- Carries a robot's arm out from its shoulder shaft. Positions lie along the shoulder axis, from the middle of the arm's 4 mm spar, outward positive; mm.
- Shaft's socket: bore 30, from −131 to −103. Two M5 screws enter it from one side at −122 and −111, with their heads on a flat outside.
- Spar: inner face at −2, with a 20.2 centre hole and four M4 × 10 screws on a 40 circle, 45° to either side of the line of the socket's screws.
- A cable passes along the axis; the shaft's own bore is 13.
- A collar, 84.6 inside, surrounds it from −76 to −2.
- Load: 40 N m of bending when somebody tugs the hand sideways, and 40 N m of torque at the end stops.
- The arm must come off with a hex key.
- Two in each robot: 48 a year.

All its surfaces but the screw holes are round about one axis, so it is turned from 6061 bar.

The stem is 29.95 mm across, to slide into the socket, and bored 13 mm so that the cable meets no step. Its section modulus is about 2,540 mm³, so 40 N m bends it with 16 MPa. The arm's weakness isn't here, and aluminium is enough.

Two M5 threads in one wall take the socket's screws. They pull the stem against one side of the bore and so remove the play. At the stops they carry 40 / 0.015 / 2 = 1,330 N each in shear, about 95 MPa on the thread's 14 mm².

At the outer end a 50 mm flange, 7 thick, is tapped for the M4 screws, which enter it by 6 mm. A 20 mm spigot centres the spar and stands 3.5 mm into its 4, so it ends 0.5 mm below the spar's outer face.

The part in build123d (millimetres):

```python
"""Arm hub."""

import math
from build123d import *

def sin(a):
    return math.sin(math.radians(a))


def cos(a):
    return math.cos(math.radians(a))


LEAD_IN = 0.5
CHEEK_IN = 183  # from the spar's middle inward to the plane from which SOCKET_SCREWS are measured, outward
SOCKET_SCREWS = (61, 72)
ARM_HUB = dict(outside=[(29.95, -131, -9), (50, -9, -2), (20, -2, 1.5)], bore=[(13, -131, 1.5)])  # from the spar
HUB_PCD = 40


def bolt_circle(pcd, count=4, start=45):
    return [(pcd / 2 * cos(start + 360 * k / count), pcd / 2 * sin(start + 360 * k / count)) for k in range(count)]


def contour(steps, sense=1):
    """(radius, z) along steps of (diameter, from, to), with a lead-in on each edge that stands out; sense -1 for a bore."""
    points = []
    for k, (d, start, end) in enumerate(steps):
        for z, way, other in ((start, 1, k - 1), (end, -1, k + 1)):
            stands_out = not 0 <= other < len(steps) or (d - steps[other][0]) * sense > 4 * LEAD_IN
            points += [(d / 2 - sense * LEAD_IN, z), (d / 2, z + way * LEAD_IN)][::way] if stands_out else [(d / 2, z)]
    return points


def section(outside, bore=None, grooves=(), collars=(), thread=None):
    """Half the section of a turned piece, in the XZ plane; grooves lie in its bore, collars' grooves outside."""
    inner = contour(bore, -1) if bore else [(0, outside[0][1]), (0, outside[-1][2])]
    with BuildSketch(Plane.XZ) as sketch:
        Polygon(*contour(outside), *inner[::-1], align=None)
        for d, start, end in grooves:
            with Locations((0, start)):
                Rectangle(d / 2, end - start, align=Align.MIN, mode=Mode.SUBTRACT)
        for d, start, end in collars:
            with Locations((d / 2, start)):
                Rectangle(d, end - start, align=Align.MIN, mode=Mode.SUBTRACT)
    return sketch.sketch.face()


def rod(start, way, d, length):
    return Solid.make_cylinder(d / 2, length, Plane(start, z_dir=way))


with BuildPart() as hub:
    revolve(section(**ARM_HUB), Axis.Z)
    with Locations(bolt_circle(HUB_PCD)):
        Hole(4 / 2)
    add([rod((0, 0, z - CHEEK_IN), (-1, 0, 0), 5, HUB_PCD) for z in SOCKET_SCREWS], mode=Mode.SUBTRACT)

result = hub.part
```
